The bare coil heads at both ends of a servo motor's stator need an insulating cover, the same part front and rear. Heights are from the stack's end face.

- Stack: twelve holes of 1.65 mm at radius 40.8, one per tooth.
- Coil heads and their end insulators: up to 8.3 mm high, out to radius 39.85.
- Housing bore 84.4 mm outside; a 50 mm rotor passes through.
- Front: a steel plate 70 mm across stands 10.5 mm from the stack.
- Rear: it locates a wiring board, 80.8 x 1.6 mm, with a notch 3.2 mm wide at 330° from radius 38.5 outward. Two wires per tooth, 38.1 mm out and 4.3 and −7.6 mm across, rise to 12 mm and must find the board's 1.4 mm holes.
- Sensor leads come up at 90, 150 and 210°, radius 37 to 39.5.
- Up to 130 °C; 4,000 a year.

A cup with 24 guides, pegs and a rim is a moulding, and flame-retardant PA6 with 30% glass keeps its shape at winding heat. One tool serves both ends.

The roof lies at 8.4 mm, just over the heads, and is 1.2 mm thick. At the front that leaves 0.9 mm to the steel plate, with solid plastic between it and the copper. The bore of 52.4 mm lets the rotor through.

Each wire meets a funnel that narrows from 2 to 1.2 mm, so it arrives centred under its hole in the board. The board lies on the roof with its top at 11.2 mm, which leaves 0.8 mm of wire for solder. A 2.5 mm rim centres it with 0.2 mm of play, and a 3 mm lug in its notch sets the angle. Three windows pass the sensor leads. Twelve 1.5 mm pegs locate the ring on the stack.

The model, in CadQuery:

```python
"""Retaining ring. A cup over the coil heads; at the rear, its rim and lug locate the board."""

import math
import cadquery as cq

TEETH = 12
TOOTH_ANGLE = 360 / TEETH
TOOTH_W = 7
YOKE_X = 37.6
PEG_L = 2.5
RING_PEG_D, RING_PEG_R = 1.5, 40.8
LINER_T = 0.25
RING_D, RING_ID, RING_BORE = 83.4, 80, 52.4
RING_ROOF_Z, RING_ROOF_T, RING_RIM_H = 8.4, 1.2, 2.5
FUNNEL_MOUTH, FUNNEL_D = 2, 1.2  # leads an end of a coil to its hole in the board
MOULD_DRAFT = 0.6
WIRE_PITCH = 1.1  # from turn to turn and from layer to layer
LAYERS = (range(0, 9), range(7, -1, -1), range(1, 8), range(4, -1, -1))  # places from the yoke inward
WIRE_X = YOKE_X - LINER_T - WIRE_PITCH / 2
WIRE_Y = TOOTH_W / 2 + LINER_T + WIRE_PITCH / 2
JOG = 1.3
COIL_ENDS = ((WIRE_X + JOG, WIRE_Y), (WIRE_X + JOG, -WIRE_Y - (len(LAYERS) - 1) * WIRE_PITCH))  # start, finish
BOARD_D = 80.8
BOARD_T = 1.6
BOARD_PLAY = 0.2
BOARD_LUG_W, BOARD_LUG_X = 3, 39.2  # clocks the board on the ring
POWER_ANGLE = 330
PTC_TEETH = (4, 6, 8)  # phases W, U and V
PTC_WINDOW_W = 3
PTC_WINDOW_X = (36.9, 39.7)


def polar(r, angle):
    return r * math.cos(math.radians(angle)), r * math.sin(math.radians(angle))


def turned_by(point, angle):
    return polar(math.hypot(*point), math.degrees(math.atan2(point[1], point[0])) + angle)


TOOTH_ANGLES = [POWER_ANGLE + k * TOOTH_ANGLE for k in range(TEETH)]
PTC_ANGLES = [TOOTH_ANGLES[k] for k in PTC_TEETH]
COIL_END_SPOTS = [turned_by(end, angle) for angle in TOOTH_ANGLES for end in COIL_ENDS]

seat, rim = RING_ROOF_Z + RING_ROOF_T, (BOARD_D + BOARD_PLAY) / 2
top = seat + RING_RIM_H
slope = math.tan(math.radians(MOULD_DRAFT))

ring = (
    cq.Workplane("XZ")
    .polyline([
        (RING_ID / 2, 0),
        (RING_D / 2, 0),
        (RING_D / 2 - top * slope, top),
        (rim + 0.3, top),
        (rim, top - 0.5),
        (rim, seat),
        (RING_BORE / 2, seat),
        (RING_BORE / 2, RING_ROOF_Z),
        (RING_ID / 2 - RING_ROOF_Z * slope, RING_ROOF_Z),
    ])
    .close()
    .revolve(360, (0, 0, 0), (0, 1, 0))
)

lug = (
    cq.Workplane("XY")
    .box(rim + 0.3 - BOARD_LUG_X, BOARD_LUG_W, BOARD_T, centered=(False, True, False))
    .translate((BOARD_LUG_X, 0, seat))
    .rotate((0, 0, 0), (0, 0, 1), POWER_ANGLE)
)
ring = ring.union(lug)

funnels = (
    cq.Workplane("XY", origin=(0, 0, RING_ROOF_Z))
    .pushPoints(COIL_END_SPOTS)
    .eachpoint(cq.Solid.makeCone(FUNNEL_MOUTH / 2, FUNNEL_D / 2, RING_ROOF_T), useLocalCoordinates=True)
)
ring = ring.cut(funnels)

window = (
    cq.Workplane("XY")
    .box(PTC_WINDOW_X[1] - PTC_WINDOW_X[0], PTC_WINDOW_W, RING_ROOF_T, centered=(True, True, False))
    .edges("|Z")
    .fillet(0.5)
    .translate((sum(PTC_WINDOW_X) / 2, 0, RING_ROOF_Z))
)
for angle in PTC_ANGLES:
    ring = ring.cut(window.rotate((0, 0, 0), (0, 0, 1), angle))

pegs = (
    cq.Workplane("XY")
    .polarArray(RING_PEG_R, 0, 360, TEETH)
    .circle(RING_PEG_D / 2)
    .extrude(-PEG_L, taper=MOULD_DRAFT)
)

result = ring.union(pegs)
```
